On top of a robot's cast forearm is a hand hole through which fitters plug in two motors. It needs a lid.

Measured from the centre of the hole:
- hole 112 × 60 mm, corners of radius 10
- raised flat pad round it, 140 × 86 mm
- four M4 threads, 9 mm deep, at (±62, ±35)
- flat rubber gasket between, 0.8 mm when squeezed

Torch hoses lie along the forearm and rub over the lid, so neither edges nor screw heads may catch them. It must keep out dust and spray, IP54, with only those four screws. Someone may also lean on it. 300 a year.

With screws 124 mm apart, the lid itself has to press the gasket between them. It is therefore 7 mm thick, which is (7/3)³, about 13 times, as stiff as 3 mm sheet. That thickness also lets the M4 heads sink 4 mm, with 3 mm left under them. Only at the rounded corners do their edges stand out, by less than 0.5 mm. An M4 × 10 then has 6.2 mm of thread in the forearm.

The outline follows the pad, 140 × 86 mm with 12 mm corners, so the gasket gets a land at least 13 mm wide all round. The upper edge is rounded with a 5 mm radius, and hoses slide over it.

It is milled from 6061-T6 flat bar, then turned over and faced to thickness. At 300 a year that needs no tooling, and the underside comes out flat for the gasket.

CAD program (build123d, mm):

```python
"""Top cover."""

import math
from typing import NamedTuple
from build123d import *

class Reducer(NamedTuple):
    """Mounting sizes of a bought reducer. Its flange lies on z = 0 and its output looks toward +z."""

    flange_d: float
    flange_t: float
    pcd: float
    screws: int
    thread: int
    spigot_d: float
    spigot_h: float
    body_d: float
    body_h: float
    out_d: float
    out_h: float
    out_pcd: float
    out_screws: int
    out_thread: int
    out_depth: float


class Holes(NamedTuple):
    """Like round features on one face, whose z points out of the metal.

    kind: "drill", "ream", "tap" (blind), "tap through", "bore" (H7, with a lead-in), "pocket", "spot" (cleared up to `depth` above the face),
    "notch" (a slot that runs out away from the face's origin), or "slot" (a short, shut one that points at that origin).
    head: diameter and depth of a counterbore.
    """

    face: Plane
    at: list
    d: float
    depth: float
    kind: str = "drill"
    head: tuple = ()


def facing(origin, normal):
    """A face at origin. Its sketch stands upright, or runs along x if the face is level."""
    return Plane(origin, (1, 0, 0) if normal[2] else Vector(0, 0, 1).cross(Vector(normal)), normal)


def polar(r, angle):
    return r * math.cos(math.radians(angle)), r * math.sin(math.radians(angle))


def ring(pcd, count, start=None):
    """Points on a bolt circle; they straddle the x axis unless a start angle is given."""
    return [polar(pcd / 2, (180 / count if start is None else start) + k * 360 / count) for k in range(count)]


def grid(xs, ys):
    return [(x, y) for x in xs for y in ys]


def square(w, h=None):
    return grid((-w / 2, w / 2), (-(h or w) / 2, (h or w) / 2))


UP = (0, 0, 1)
FRONT = (-1, 0, 0)
REAR = (1, 0, 0)
CENTRE = [(0, 0)]
FOREARM_L = 700
STOCK = 3
LEAD_IN = 0.8
PITCH = {3: 0.5, 4: 0.7, 5: 0.8, 6: 1, 8: 1.25, 10: 1.5, 12: 1.75, 16: 2, 20: 2.5, 25: 1.5}
CLEAR = {3: 3.4, 4: 4.5, 5: 5.5, 6: 6.6, 8: 9, 10: 11, 12: 13.5, 16: 18}
SLOT_RUN = 2
NOTCH_W, NOTCH_RUN = 4, 12  # an axis is at zero when one gauge blade enters the notches on both sides of it
J4_GEAR = Reducer(95, 8, 84, 12, 3, 74, 25.5, 74, 16, 62, 19, 46, 8, 4, 6)
ROLLER_D = 70
SLIDE_SCREWS = square(20, 72)
TUBE_X = -166
TUBE_R = 52
TUBE_PILOT = 5
TUBE_END_T = 12
TUBE_END_HOLE = 34
HUB_DOWEL_D = 4
HUB_DOWEL_L = 10
HUB_DOWEL_R = 30
HUB_FRONT_X = TUBE_X - TUBE_PILOT
FORK_HALF_H = 53.5
FORK_L = 280
FORK_GAP = 102
FORK_W = 130
CROTCH_X = -575
FORK_BOSS = [(49, 53), (44.5, 36.5), (0, 33)]  # as cast: radius, distance from the middle
FORK_PLAY = 1  # from each milled boss to the wrist
COVER_EDGE_R = 5
COVER_SCREW_PITCH = 67
LEDGE_Y = 42
BAY_W = 66
J5_CENTRES = 195
J6_CENTRES = 270
FORK_SEAT_Y = 46
FORK_BORE = 64
FORK_FLANGE_D = 84
FORK_PCD = 74
TOP_COVER_X = -480
TOP_COVER_L = 140
TOP_COVER_W = 86
TOP_COVER_T = 7
TOP_COVER_Z = 55
BARREL_R = 45
BARREL_W = 76


def wrapped(circles, inset=0):
    """The outline that a cord makes round circles (x, y, radius), listed counter-clockwise."""
    circles = [(Vector(x, y), r - inset) for x, y, r in circles]
    pairs = list(zip(circles, circles[1:] + circles[:1]))
    turns = [math.degrees(math.atan2((b - a).Y, (b - a).X) - math.acos((ra - rb) / (b - a).length)) for (a, ra), (b, rb) in pairs]
    edges = []
    for k, ((a, ra), (b, rb)) in enumerate(pairs):
        span = (turns[k] - turns[k - 1]) % 360
        edges.append(Edge.make_three_point_arc(*(a + Vector(polar(ra, turns[k - 1] + span * f)) for f in (0, 0.5, 1))))
        edges.append(Edge.make_line(a + Vector(polar(ra, turns[k])), b + Vector(polar(rb, turns[k]))))
    return Face(Wire(edges))


def panel(x0, x1, y0, y1, r):
    """A rectangle with round corners."""
    return wrapped([(x0 + r, y0 + r, r), (x1 - r, y0 + r, r), (x1 - r, y1 - r, r), (x0 + r, y1 - r, r)])


def half(outline, plane=Plane.XY):
    """A half section (r, z), ready to be revolved about the plane's z axis."""
    return Face(Wire.make_polygon([plane.from_local_coords((r, 0, z)) for r, z in outline]))


def spun(outline, plane=Plane.XY):
    """A half section revolved about the plane's z axis."""
    return Solid.revolve(half(outline, plane), 360, Axis(plane.origin, plane.z_dir))


def radial_slot(spot, width, runs):
    """A slot that points at the origin; the centres of its ends lie `runs` further out than the spot."""
    ends = [Vector(spot) + Vector(spot).normalized() * run for run in runs]
    return wrapped([(end.X, end.Y, width / 2) for end in ends])


def cutters(*tables):
    """The solids that tables of holes take away."""
    solids = []
    for face, at, d, depth, kind, head in tables:
        r = d / 2
        if kind in ("notch", "slot"):
            runs = (0, NOTCH_RUN) if kind == "notch" else (-SLOT_RUN / 2, SLOT_RUN / 2)
            solids += [Solid.extrude(face * radial_slot(spot, d, runs), face.z_dir * -depth) for spot in at]
            continue
        side = [(r, 0), (r, -depth)]
        if kind == "tap":
            side += [(r - PITCH[d] / 2, -depth), (r - PITCH[d] / 2, -depth - 3 * PITCH[d])]
        elif kind == "bore":
            side = [(r + LEAD_IN, 0), (r, -LEAD_IN), (r, -depth)]
        elif kind == "spot":
            side = [(r, depth), (r, 0)]
        if head:
            side = [(head[0] / 2, 0), (head[0] / 2, -head[1]), (r, -head[1]), *side[1:]]
        tool = spun([(0, side[0][1]), *side, (0, side[-1][1])])
        solids += [face.location * Pos(x, y) * tool for x, y in at]
    return solids


def clearing(tapped, top, head=(), face=Plane.XY):
    """Clearance holes that match tapped ones, in a piece that lies on `face` and is `top` thick."""
    return Holes(face.offset(top), tapped.at, CLEAR[tapped.d], top, "drill", head)


def zero_notch(face, r, angle, depth):
    return Holes(face, [polar(r, angle)], NOTCH_W, depth, "notch")


FORK_FACES = [facing((-FOREARM_L + FORK_L / 2, side * FORK_W / 2, 0), (0, side, 0)) for side in (-1, 1)]
FORK_SEATS = [facing((-FOREARM_L, side * FORK_SEAT_Y, 0), (0, side, 0)) for side in (-1, 1)]
SLIDE_FACES = [facing((-FOREARM_L + centres, side * LEDGE_Y, 0), (0, side, 0)) for side, centres in ((-1, J6_CENTRES), (1, J5_CENTRES))]
TUBE_END = facing((TUBE_X, 0, 0), REAR)
TOP_COVER_FACE = facing((TOP_COVER_X, 0, TOP_COVER_Z), UP)
COVER_SCREWS = [*grid([-163 + k * COVER_SCREW_PITCH for k in range(5)], (-47, 47)), (174, 39.5), (192, 0), (174, -39.5), (-192, 0)]
HUB_FRONT = facing((HUB_FRONT_X, 0, 0), FRONT)
HUB_THREADS = Holes(HUB_FRONT, ring(J4_GEAR.out_pcd, J4_GEAR.out_screws, 0), 6, 14, "tap")
COVER_THREADS = [Holes(face, [(side * x, y) for x, y in COVER_SCREWS], 4, 10.5, "tap") for side, face in zip((1, -1), FORK_FACES)]
FOREARM_HOLES = {
    "Seat on the hub": Holes(TUBE_END, CENTRE, ROLLER_D, TUBE_PILOT, "bore"),
    "Way for the leads": Holes(TUBE_END.offset(-TUBE_PILOT), CENTRE, TUBE_END_HOLE, TUBE_END_T, "pocket"),
    "Face for the hub screws": Holes(HUB_FRONT.offset(TUBE_END_T), CENTRE, J4_GEAR.out_pcd + 11.5, STOCK, "spot"),
    "Hub screws": Holes(TUBE_END.offset(-TUBE_PILOT), HUB_THREADS.at, CLEAR[HUB_THREADS.d], TUBE_END_T),
    "Hub dowel": Holes(TUBE_END.offset(-TUBE_PILOT), [(0, HUB_DOWEL_R)], HUB_DOWEL_D, HUB_DOWEL_L / 2, "ream"),
    "J4 zero notch": zero_notch(TUBE_END, TUBE_R, 0, 8),
    "J5 zero notch": zero_notch(facing((-FOREARM_L, FORK_W / 2, FORK_HALF_H + 1), UP), 9, -90, 3),
    "Top cover screws": Holes(TOP_COVER_FACE, square(TOP_COVER_L - 16, TOP_COVER_W - 16), 4, 9, "tap"),
}
for name, side, cover, seat, slide in zip(("J6 side", "J5 side"), (-1, 1), COVER_THREADS, FORK_SEATS, SLIDE_FACES):
    in_prong = [spot for spot in cover.at if cover.face.from_local_coords(spot).X < CROTCH_X]
    FOREARM_HOLES |= {
        f"{name}: recess for the flange": Holes(seat.offset(FORK_W / 2 - FORK_SEAT_Y), CENTRE, FORK_FLANGE_D + 1, FORK_W / 2 - FORK_SEAT_Y, "pocket"),
        f"{name}: seat": Holes(seat, CENTRE, FORK_BORE, FORK_SEAT_Y - FORK_BOSS[-1][1] + 1, "bore"),
        f"{name}: inner face": Holes(facing((-FOREARM_L, side * (BARREL_W / 2 + FORK_PLAY), 0), (0, -side, 0)), CENTRE, 2 * BARREL_R + 4, STOCK + 2, "spot"),
        f"{name}: flange screws": Holes(seat, ring(FORK_PCD, 12), 3, 7, "tap through"),
        f"{name}: motor plate screws": Holes(slide, SLIDE_SCREWS, 4, LEDGE_Y - BAY_W / 2, "tap through"),
        f"{name}: cover screws": cover._replace(at=[spot for spot in cover.at if spot not in in_prong]),
        f"{name}: cover screws in the prong": Holes(cover.face, in_prong, cover.d, (FORK_W - FORK_GAP) / 2, "tap through"),
    }
TOP_COVER_HOLES = {"Screws": clearing(FOREARM_HOLES["Top cover screws"], TOP_COVER_T, (8, 4))}


def top_cover_outline():
    return panel(-TOP_COVER_L / 2, TOP_COVER_L / 2, -TOP_COVER_W / 2, TOP_COVER_W / 2, 12)


with BuildPart() as cover:
    extrude(top_cover_outline(), TOP_COVER_T)
    fillet(cover.edges().group_by(Axis.Z)[-1], COVER_EDGE_R)
    add(cutters(*TOP_COVER_HOLES.values()), mode=Mode.SUBTRACT)

result = cover.part
```
